Cover for a drone's tilting camera pod; it slides on over the cameras from −x. Origin where pan and tilt axes cross, lenses toward −y, z up.

It closes on a side wall at x = 26, outline 92 × 64 mm (y by z) with 22 mm corners, whose lip fits 2 mm inside that outline. Three 2.2 mm screws hold it at x = 22: from below at y = ±8, from behind at z = 0.

Inside are a day camera (x −19.5 to 21.5, y −40.5 to 38, z ±22), a thermal camera (x −41.5 to −20.5, lens to y = −42) and a shelf down to z = −26. With their electronics they give off 7 W. Glue in two windows, 1.5 mm thick: 36 mm at x = 1 and 22 mm at x = −31, both at z = 0.

Everything must stay within 53 mm of the tilt axis, under the yoke's arm, and within 69 mm of the origin, inside a swinging tether bow. The pod tilts from 25° up to 100° down, and rain comes from above. Yearly need: 60.

The shell follows the side wall's outline with 2 mm walls and reaches to x = −47.5, which leaves the thermal camera 4 mm. Its closed end is rounded by 15 mm. Square, it would reach √(48² + 47.5²) = 67.5 mm from the origin, only 1.5 mm inside the limit; rounded, it reaches 61.3 mm and gives the tether bow more room.

Between its 22 mm corners the front is flat for only 64 − 2 × 22 = 20 mm of height, and the rounding takes more at the small window: neither glass has a flat seat there. So each window gets a round boss, 5 mm wider than its glass, that stands 1 mm proud of the front. A recess 1.5 mm deep takes the glass flush, on a ledge 1.5 mm wide that leaves 33 and 19 mm clear. The large boss's rim is the furthest point from the tilt axis, √(47² + 20.5²) = 51.3 mm, inside the 53 allowed. The small one reaches 64.7 mm from the origin, inside 69.

Seven watts need air. Slots below and behind would face no rain with the camera level, but as it looks down those behind would turn upward, at 90° straight up, and rain would fall in on the electronics. Past 90° those below would look up too, by 10° at full tilt. So eight slots in the closed end, which stays upright at every tilt, let the air through: 30 mm long in z, 2.5 mm wide and 7 mm apart, centred on y = 0, z = 0. They take 7 × 7 + 2.5 = 51.5 mm by 30 mm of the end's flat, which is 62 × 34 mm, and open 8 × 30 × 2.5 = 600 mm², as much as five slots of 30 mm below and five of 18 mm behind would: 5 × (30 + 18) × 2.5. As all the air passes through one end, the first hood must be run at 7 W, to see that the cameras stay within their rated temperature. Sintered PA12 makes bosses, recesses and slots in one piece, without a mould.

The part in CadQuery (millimetres):

```python
"""Camera hood. Slides over the cameras from the left; the origin is where the axes cross."""

import cadquery as cq

M2_CLEAR = 2.4
WALL = 2
SERVO_H = 16
TILT_X = 45
POD_L, POD_H, POD_R, POD_LEFT, POD_END_R = 92, 64, 22, -47.5, 15
POD_RIGHT, POD_SIDE_T, POD_LIP = TILT_X - SERVO_H, 3, 8
DAY_X = 1
DAY_WINDOW = 36
THERMAL_X = -31
THERMAL_WINDOW = 22
SNOUT, GLASS_T = 1, 1.5
POD_VENT_W, POD_VENT_L, POD_VENT_PITCH, POD_VENTS = 2.5, 30, 7, 8
HOOD_SCREW_X = POD_RIGHT - POD_SIDE_T - POD_LIP / 2
HOOD_PLANES = [cq.Plane((HOOD_SCREW_X, y, -POD_H / 2), (1, 0, 0), (0, 0, -1)) for y in (-8, 8)] + [cq.Plane((HOOD_SCREW_X, POD_L / 2, 0), (1, 0, 0), (0, 1, 0))]

seam = POD_RIGHT - POD_SIDE_T


def pod_body(x, inset):
    return (
        cq.Workplane("YZ", origin=(x, 0, 0))
        .rect(POD_L - 2 * inset, POD_H - 2 * inset)
        .extrude(seam - POD_LEFT)
        .edges("|X")
        .fillet(POD_R - inset)
        .faces("<X")
        .edges()
        .fillet(POD_END_R - inset)
    )


room = pod_body(POD_LEFT + WALL, WALL)
hood = pod_body(POD_LEFT, 0)

front = cq.Workplane("XZ", origin=(0, -POD_L / 2 - SNOUT, 0))
for x, window in ((DAY_X, DAY_WINDOW), (THERMAL_X, THERMAL_WINDOW)):
    snout = cq.Workplane(front.plane).pushPoints([(x, 0)]).circle(window / 2 + 2.5).extrude(-14)
    hood = hood.union(snout)
hood = hood.cut(room)
for x, window in ((DAY_X, DAY_WINDOW), (THERMAL_X, THERMAL_WINDOW)):
    hood = (
        hood.copyWorkplane(front)
        .pushPoints([(x, 0)])
        .cboreHole(window - 3, window + 0.3, GLASS_T, 14)
    )

for plane in HOOD_PLANES:
    hood = hood.cut(cq.Workplane(plane).circle(M2_CLEAR / 2).extrude(3 * WALL / 2, both=True))

# vents in the closed end, which stays upright at every tilt
vents = (
    cq.Workplane("YZ", origin=(POD_LEFT, 0, 0))
    .rarray(POD_VENT_PITCH, 1, POD_VENTS, 1)
    .slot2D(POD_VENT_L, POD_VENT_W, 90)
    .extrude(WALL)
)
hood = hood.cut(vents)

result = hood
```
